At the stern of a rescue craft, 11.6 l/s of sea water has to leave a pump as a jet that pushes with 100 N, while a swimmer's finger, taken as a 12 mm probe, must not get in. Starting from the pump's aft face, the water arrives in a 61 mm bore with a locating recess of 65 × 2.5 mm, and four M4 screws stand at 37.5 mm radius, at 45 degrees to the vertical. A fixed cone on the axis, 20 mm across, ends 23.5 mm behind that face, and between 11.5 and 14 mm the part passes a 62 mm hole in the outer shroud. Sun, sand and knocks are normal. The yearly number is 2,000.

The thrust fixes the outlet: area = 1,025 × 0.0116² / 100 = 0.00138 m², or 1,380 mm². A 45 mm bore has 1,590 mm², and four guard bars take up about 256, which leaves 1,334 mm² and 103 N.

The bars stand at 9 mm pitch. The widest opening, beside the outer bars, is about 8.6 mm, so the probe stays out. They are thin, 1.2 mm growing to 1.6 mm aft, to cost little flow, and 7 mm deep for stiffness.

The bore narrows over 32 mm, past the cone's tip, then runs nearly straight for 8 mm. Walls of 2.2 to 2.5 mm keep the outside at about 60 mm where it passes the shroud's hole. A 64.4 mm spigot centres it on the pump, and four ears, 4 mm thick, take the screws.

Glass-filled nylon stands water and knocks, and injection moulding forms bars and tapered bore in one shot, with a single core drawn out toward the pump, the way in which the bore and the gaps between the bars widen.

CAD program (build123d, mm):

```python
"""Nozzle. z points aft along the jet's axis and y up; the pump's aft face lies at z = 266."""

import math
from build123d import *

DUCT_END = 244
TUNNEL_R, REGISTER_R, REGISTER_H, REGISTER_PLAY = 30.4, 32.5, 2.5, 0.3
LUG_R = 37.5
LUG_D = 9.5
STATOR_L = 22
GUARD_BARS, GUARD_PITCH, GUARD_T = 4, 9, (1.2, 1.6)   # keep fingers out of the outlet
NOZZLE_R, NOZZLE_L, NOZZLE_LIP, NOZZLE_WALL, NOZZLE_EAR_T = 22.5, 40, 8, 2.5, 4
NOZZLE_Z = DUCT_END + STATOR_L
UP, DOWN = (Align.CENTER, Align.CENTER, Align.MIN), (Align.CENTER, Align.CENTER, Align.MAX)


def sin(degrees):
    return math.sin(math.radians(degrees))


def cos(degrees):
    return math.cos(math.radians(degrees))


def tan(degrees):
    return math.tan(math.radians(degrees))


def polar(radius, degrees):
    return radius * cos(degrees), radius * sin(degrees)


def ring_of(radius, count, start=0):
    return [polar(radius, start + 360 * k / count) for k in range(count)]


def half_section(*points):
    """The sketch of a round piece from points (radius, z), to revolve about Z."""
    with BuildSketch(Plane.XZ) as section:
        Polygon(*points, align=None)
    return section.sketch


def drafted(diameter, height, draft=1, align=UP, mode=Mode.ADD):
    """A round boss or hole that narrows away from its foot, upward (UP) or downward (DOWN)."""
    radii = (diameter / 2, diameter / 2 - height * tan(draft))
    return Cone(*(radii if align == UP else radii[::-1]), height, align=align, mode=mode)


LUGS = ring_of(LUG_R, 4, 45)


def lug_outline(tube_r):
    """A tube with the pump's four screw lugs."""
    with BuildSketch() as outline:
        Circle(tube_r)
        with PolarLocations(LUG_R, 4, 45):
            Circle(LUG_D / 2)
        fillet([v for v in outline.vertices() if abs(Vector(v).length - tube_r) < 0.01 and abs(v.Y) > 1], 1.5)
    return outline.sketch


NOZZLE_END = NOZZLE_Z + NOZZLE_L

outline, front, throat = lug_outline(TUNNEL_R + 3.4), NOZZLE_Z - REGISTER_H + 0.2, NOZZLE_END - NOZZLE_LIP
with BuildPart() as guard:
    with BuildSketch(Plane.XZ):
        with Locations((0, NOZZLE_END)), GridLocations(GUARD_PITCH, 1, GUARD_BARS, 1):
            Polygon((-GUARD_T[0] / 2, 1 - NOZZLE_LIP), (GUARD_T[0] / 2, 1 - NOZZLE_LIP), (GUARD_T[1] / 2, 0), (-GUARD_T[1] / 2, 0), align=None)
    extrude(amount=NOZZLE_R + 1, both=True)
    Cylinder(NOZZLE_R + 1, NOZZLE_END, align=UP, mode=Mode.INTERSECT)
with BuildPart() as nozzle:
    extrude(Pos(0, 0, NOZZLE_Z) * outline, NOZZLE_EAR_T, taper=1)
    revolve(half_section((0, front), (REGISTER_R - REGISTER_PLAY, front), (REGISTER_R - REGISTER_PLAY, NOZZLE_Z), (TUNNEL_R + NOZZLE_WALL, NOZZLE_Z),
                         (NOZZLE_R + NOZZLE_WALL + 0.2, throat), (NOZZLE_R + NOZZLE_WALL - 0.3, NOZZLE_END), (0, NOZZLE_END)), axis=Axis.Z)
    revolve(half_section((0, front), (TUNNEL_R, front), (TUNNEL_R - 0.1, NOZZLE_Z + 1), (NOZZLE_R + 0.2, throat), (NOZZLE_R, NOZZLE_END), (0, NOZZLE_END)),
            axis=Axis.Z, mode=Mode.SUBTRACT)
    add(guard.part)
    with Locations(*[(x, y, NOZZLE_Z + NOZZLE_EAR_T) for x, y in LUGS]):
        drafted(4.6, NOZZLE_EAR_T, align=DOWN, mode=Mode.SUBTRACT)

result = nozzle.part
```
